Two of these, 58 mm apart, hold a motor above and a motor below the end of a drone's 48 mm carbon arm tube; 400 a year, outdoors. From the tube's axis, y across and z up, the motor plates rest at z = ±41.5, and their ears, 52.1 mm apart inside, have M3 screws at z = ±37. A housing lies against y = ±26, with M3 screws at z = 19 on the +y side and z = -19 on the other. Leads with their plugs need a way of 26 × 9 mm over and under the tube at z = ±31.5. Each motor pulls 71.5 N and twists with 3 N m, and both must stay square to the arm.

The frame is a ring round the tube with four legs reaching to the two motor plates. I mill it from 7075 flat bar, 6 mm thick, and drill all the screw holes from its edges.

The bore is 48.2 mm, which leaves 0.1 mm of epoxy all round. One edge of the bore has a 0.5 mm chamfer, so the bond covers π × 48 × 5.5 = 829 mm², and a motor's thrust hardly loads it. A 3 mm dowel hole through the top of the ring fixes the angle while the epoxy sets.

The legs are 7 mm wide and stand at the outer edges, y = 19 to 26. This gives the ear screws 7 mm of thread and leaves a gap of 38 mm between the legs, enough for the plugs. The ring is 27 mm in outer radius and cut flat at the sides to fit the housing. Fillets of 2.1 mm join legs and ring.

CAD program (CadQuery, mm):

```python
"""Pod frame. A ring that is bonded and pinned on the tube, with two legs for each motor plate; the leads lie between the legs."""

from math import radians, tan
import cadquery as cq

PITCH = {2.5: 0.45, 3: 0.5, 4: 0.7, 5: 0.8, 8: 0.75}
DRILL_PAST = {3: 1.5, 4: 1.5, 5: 2}               # usual blind holes: the drill under the thread
GLUE_GAP = 0.2                                    # on the diameter of bonded tubes
POST_THREAD = 6.5
ARM_D = 48
DOWEL_D = 3
DOWEL_L = 6
FRAME_T = 6
FRAME_HALF_W = 26
FRAME_TOP = 41.5
FRAME_RING_R, FRAME_LEG, POD_SCREW_Z = 27, 7, 19
EAR_SCREW_Z = 37


def tapped_hole(d, thread):
    """A blind metric hole under z = 0: the thread at its major diameter, the tap drill and its point."""
    core, depth = (d - PITCH[d]) / 2, thread + DRILL_PAST[d]
    return (
        cq.Workplane("XZ")
        .polyline([(0, 0), (d / 2, 0), (d / 2, -thread), (core, -thread), (core, -depth), (0, -depth - core * tan(radians(20)))])
        .close()
        .revolve(360, (0, 0), (0, 1))
    )


m3, leg = tapped_hole(3, POST_THREAD), FRAME_HALF_W - FRAME_LEG

legs = (
    cq.Workplane("YZ")
    .pushPoints([(-FRAME_HALF_W + FRAME_LEG / 2, 0), (FRAME_HALF_W - FRAME_LEG / 2, 0)])
    .rect(FRAME_LEG, 2 * FRAME_TOP)
    .extrude(FRAME_T / 2, both=True)
)
bore = cq.Workplane("YZ").circle((ARM_D + GLUE_GAP) / 2).extrude(FRAME_T, both=True)

frame = (
    cq.Workplane("YZ")
    .circle(FRAME_RING_R)
    .extrude(FRAME_T / 2, both=True)
    .intersect(cq.Workplane("XY").box(2 * FRAME_T, 2 * FRAME_HALF_W, 2 * FRAME_TOP))
    .union(legs)
)
frame = (
    frame.edges("|X")
    .filter(lambda e: abs(abs(e.Center().y) - leg) < 0.01 and abs(e.Center().z) < FRAME_TOP - 1)
    .fillet(2.1)
    .cut(bore)
)
frame = frame.faces("<X").edges("%CIRCLE").filter(lambda e: e.IsClosed()).chamfer(0.5)

for side in (-1, 1):
    frame = frame.cut(
        m3.rotate((0, 0, 0), (1, 0, 0), -90 * side).translate((0, side * FRAME_HALF_W, side * POD_SCREW_Z))
    )

ear_screws = (
    cq.Workplane("XZ")
    .pushPoints([(0, -EAR_SCREW_Z), (0, EAR_SCREW_Z)])
    .circle(3 / 2)
    .extrude(2 * FRAME_HALF_W, both=True)
)
dowel = cq.Workplane("XY", origin=(0, 0, FRAME_RING_R)).circle(DOWEL_D / 2).extrude(-DOWEL_L)

result = frame.cut(ear_screws).cut(dowel)
```
